Design the plate by which a drive turns one end of a welding frame. The frame carries 500 A of weld current, none of which may enter the drive.

Measure from the turning axis and the drive's output face, positive toward the frame.
- On the drive's face lies an insulating cup, 183.94 mm across, with a 3 mm floor. Behind it are eight M12 threads on a 156 circle, first at 22.5°.
- Insulating bushes for the screws: 15.9 mm barrel, 24 mm collar, the collar's underside at 11 mm. Push-in caps close a 28 mm hole over each.
- The frame's shelf, 345 mm wide and 20 thick, is joined for good at 20 mm from the drive. Its top is 124 mm below the axis.
- Loads: 3 kN of weight, 2,600 N m peak torque.
- Weld spatter. 300 a year.

The shelf begins 20 mm from the drive, so this is a 20 mm plate. Laser-cut S235 welds directly to the shelf. The outline is 205 mm wide round the drive and spreads to 345 mm at the foot. The foot runs 13 mm below the shelf, which leaves room for a weld underneath.

A recess 184 mm across and 3 mm deep takes the cup, which both insulates and centres. The screw holes are 16 mm for the bushes, with 28 mm counterbores for the caps. Between recess and collar 8 mm of steel stays clamped. At peak torque each screw's share is 2,600 / 0.078 / 8 = 4.2 kN.

The counterbores are milled after welding, so heat can't tilt the collars' seats. There are two 90 x 18 mm slots, and two 8 mm holes that hold the plate on the mill. The outer edges are broken 0.5 mm.

The part in CadQuery (millimetres):

```python
"""Head faceplate. z is 0 at the drive's output face and points into the drive, so the frame lies toward -z; y points up."""

import cadquery as cq

LEAD_IN = 0.5
TOOLING_HOLE = 8
EDGE_BREAK = 0.5
FRAME_GEAR = dict(out=(8, 156, 12, 35))
FACEPLATE = dict(t=20, head=(205, 125), corner=36, slot=(90, 18, 46), tooling=[(-110, -112), (110, -112)])
FRAME = dict(tube=75, top=-50)
SHELF = dict(width=345, t=20)
HEAD_INSULATOR = dict(d=184, floor=3)
INSULATING_BUSH = dict(od=16, seat=11, counterbore=28)  # seat: from the reducer's face
FRAME_BOTTOM = FRAME["top"] - FRAME["tube"]

f = FACEPLATE
half, top = f["head"][0] / 2, f["head"][1]
foot, wide = FRAME_BOTTOM - SHELF["t"] - 12, SHELF["width"] / 2
side = [(wide, foot, 6), (wide, FRAME_BOTTOM + 10, 10), (half, FRAME_BOTTOM + 55, 30), (half, top, f["corner"])]
outline = [(x, y) for x, y, r in side] + [(-x, y) for x, y, r in reversed(side)]

plate = cq.Workplane("XY").polyline(outline).close().extrude(-f["t"])
for x, y, r in side:
    corners = cq.selectors.BoxSelector((-x - 1, y - 1, -f["t"]), (x + 1, y + 1, 0))
    plate = plate.edges("|Z").edges(corners).fillet(r)
plate = plate.faces("|Z").edges().chamfer(EDGE_BREAK)

length, width, offset = f["slot"]
plate = (
    plate.faces(">Z").workplane(origin=(0, 0, 0))
    .pushPoints([(0, offset), (0, -offset)])
    .slot2D(length, width)
    .cutThruAll()
    .faces(">Z").workplane(origin=(0, 0, 0))
    .pushPoints(f["tooling"])
    .hole(TOOLING_HOLE)
)

# A bore with a lead-in at its mouth.
plate = (
    plate.faces(">Z").workplane(origin=(0, 0, 0))
    .circle(HEAD_INSULATOR["d"] / 2)
    .cutBlind(-HEAD_INSULATOR["floor"])
    .faces(">Z").edges(cq.selectors.RadiusNthSelector(-1))
    .chamfer(LEAD_IN)
)

count, circle = FRAME_GEAR["out"][:2]
plate = (
    plate.faces("<Z").workplane(origin=(0, 0, 0))
    .polarArray(circle / 2, 180 / count, 360, count)
    .cboreHole(INSULATING_BUSH["od"], INSULATING_BUSH["counterbore"], f["t"] - INSULATING_BUSH["seat"])
)

result = plate
```
